Design the cover that holds two 5 kV ioniser points over an opening in a dryer's bowl and feeds nitrogen past them to the wafers.

It sits on a flat steel flange, 76.2 mm wide and 160 mm long. Datum: the flange's middle. The opening is a round-ended slot, 44 × 120 mm. Eight M4 threads, 7 mm deep, lie 33 mm either side of the middle line, at 22 and 66 mm each way along it. The emitters screw in from outside, 20 mm each way along the middle line. Each has 8 mm of M8 thread, and its point lies 24 mm below its collar. The points belong in the opening, up to 10 mm below the seat. Gas comes from the rear through an M5 barb with 10 mm of thread.

The cover may rise 30 mm above the seat, and the emitters 40 mm. Gas and spray reach 70 °C, at nearly room pressure. Nothing may corrode or leak. Two cable ties for the emitter leads need M3 holes. 150 a year.

High voltage, wet gas and clean wafers call for an insulator that sheds nothing, so the housing is PVDF, milled from bar. At 19.05 mm thick it puts the points 5 mm below the seat, 22 mm from the steel at the sides. The screws are 33 mm from the emitters.

A pocket the shape of the opening leaves an 8 mm roof, just the length of the emitters' thread. Round it runs a groove 3.4 mm wide and 1.9 mm deep for a 2.5 mm O-ring, squeezed 24 %. The housing then seats hard on the flange, and the seal does not depend on how tight the eight screws are.

The screw holes are wide, to leave room for the heat. From 20 to 70 °C PVDF outgrows steel by about 0.11 mm in 1000 for each degree, which makes 0.4 mm at the four end screws, 74 mm from the middle; a 4.5 mm hole would leave an M4 screw only 0.25 mm. All eight are drilled 5.5 mm, which leaves 0.75 mm, and have 9 mm washers under the heads. Between the nearest holes and the groove stand 2 mm of PVDF.

The gas enters the rear end, 14 mm off the middle line. The first 11.5 mm takes the barb's thread, and a 4.2 mm hole runs on to 32 mm and breaks into the pocket on its way. Two blind M3 holes for the cable ties sit in the thick rear end, clear of pocket and groove.

The part in build123d (millimetres):

```python
"""Ioniser housing. The origin lies on the bowl's axis; the flange's middle is at (0, 192.95, -165). Y points out of the seat, and the rear is toward -Z."""

from build123d import *

X, Y, Z = Vector(1, 0, 0), Vector(0, 1, 0), Vector(0, 0, 1)
CUT = Mode.SUBTRACT
CLEAR = {3: 3.4, 4: 4.5, 5: 5.5, 6: 6.6, 8: 9, 10: 11}
PORT_D = 13.16
PORT_PITCH = 1.337
PITCH = {3: 0.5, 4: 0.7, 5: 0.8, 6: 1, 8: 1.25, 10: 1.5, 12: 1.75, 58: 1.5, 85: 2, PORT_D: PORT_PITCH}


def span(width, middle=0):
    return middle - width / 2, middle + width / 2


def facing(at, out, across=None):
    """The place of a piece whose z points along out, and whose x along across."""
    return Location(Plane(at, x_dir=across, z_dir=out))


LONG_BARB_TAPPED = 11.5
ION_Z, ION_L, ION_W, ION_RIM, ION_TOP, ION_PORT_R = -165, 120, 44, 20, 212, 200
ION_BODY_W, ION_BODY_Z, ION_SEAT = 76.2, span(ION_L + 2 * ION_RIM, ION_Z), ION_TOP - 19.05  # housing and flange
ION_SEAL_OFF = 4.5
ION_GROOVE_W = 3.4
ION_GROOVE_DEEP = 1.9
ION_SCREWS, EMITTERS = [(x, ION_Z + z) for x in span(66) for z in range(-66, 67, 44)], (ION_Z + 20, ION_Z - 20)
ION_FLOOR, ION_INLET, ION_INLET_L = 8, Vector(14, ION_PORT_R, ION_Z - ION_L / 2 - ION_RIM), 32
ION_TIES = {f"housing {k}": (x, ION_TOP, -232) for k, x in enumerate((-18, 2), 1)}


def block(xs, ys, zs, mode=Mode.ADD):
    with Locations((sum(xs) / 2, sum(ys) / 2, sum(zs) / 2)):
        Box(abs(xs[1] - xs[0]), abs(ys[1] - ys[0]), abs(zs[1] - zs[0]), mode=mode)


def boss(d, places, along, length, mode=Mode.ADD):
    with Locations(*[facing(at, along) for at in places]):
        Cylinder(d / 2, length, align=(Align.CENTER, Align.CENTER, Align.MIN), mode=mode)


def drill(d, places, along, depth):
    boss(d, places, along, depth, CUT)


def tap(d, places, along, depth):
    """Blind tapped holes, drilled three pitches deeper than the thread."""
    drill(d, places, along, depth)
    drill(round(d - PITCH[d] + 0.01, 1), places, along, depth + 3 * PITCH[d])


def slots(places, length, width, plane=Plane.XY, angle=0):
    with BuildSketch(plane) as sketch:
        with Locations(*places):
            SlotOverall(length, width, rotation=angle)
    return sketch.sketch


def ion_slot(radius, grow=0):
    return slots([(0, -ION_Z)], ION_L + 2 * grow, ION_W + 2 * grow, Plane((0, radius, 0), X, Y), 90)


inner, outer = span(ION_GROOVE_W, ION_SEAL_OFF)
with BuildPart() as housing:
    block(span(ION_BODY_W), (ION_SEAT, ION_TOP), ION_BODY_Z)
    extrude(ion_slot(ION_SEAT, outer), ION_GROOVE_DEEP, mode=CUT)
    extrude(ion_slot(ION_SEAT, inner), ION_GROOVE_DEEP)
    extrude(ion_slot(ION_TOP - ION_FLOOR), -30, mode=CUT)
    drill(CLEAR[5], [(x, ION_TOP, z) for x, z in ION_SCREWS], -Y, ION_TOP - ION_SEAT)  # wide for the M4 screws, as warm PVDF outgrows the steel
    drill(8, [(0, ION_TOP, z) for z in EMITTERS], -Y, ION_FLOOR)
    drill(5, [ION_INLET], Z, LONG_BARB_TAPPED)
    drill(4.2, [ION_INLET], Z, ION_INLET_L)
    tap(3, ION_TIES.values(), -Y, 6)

result = housing.part
```
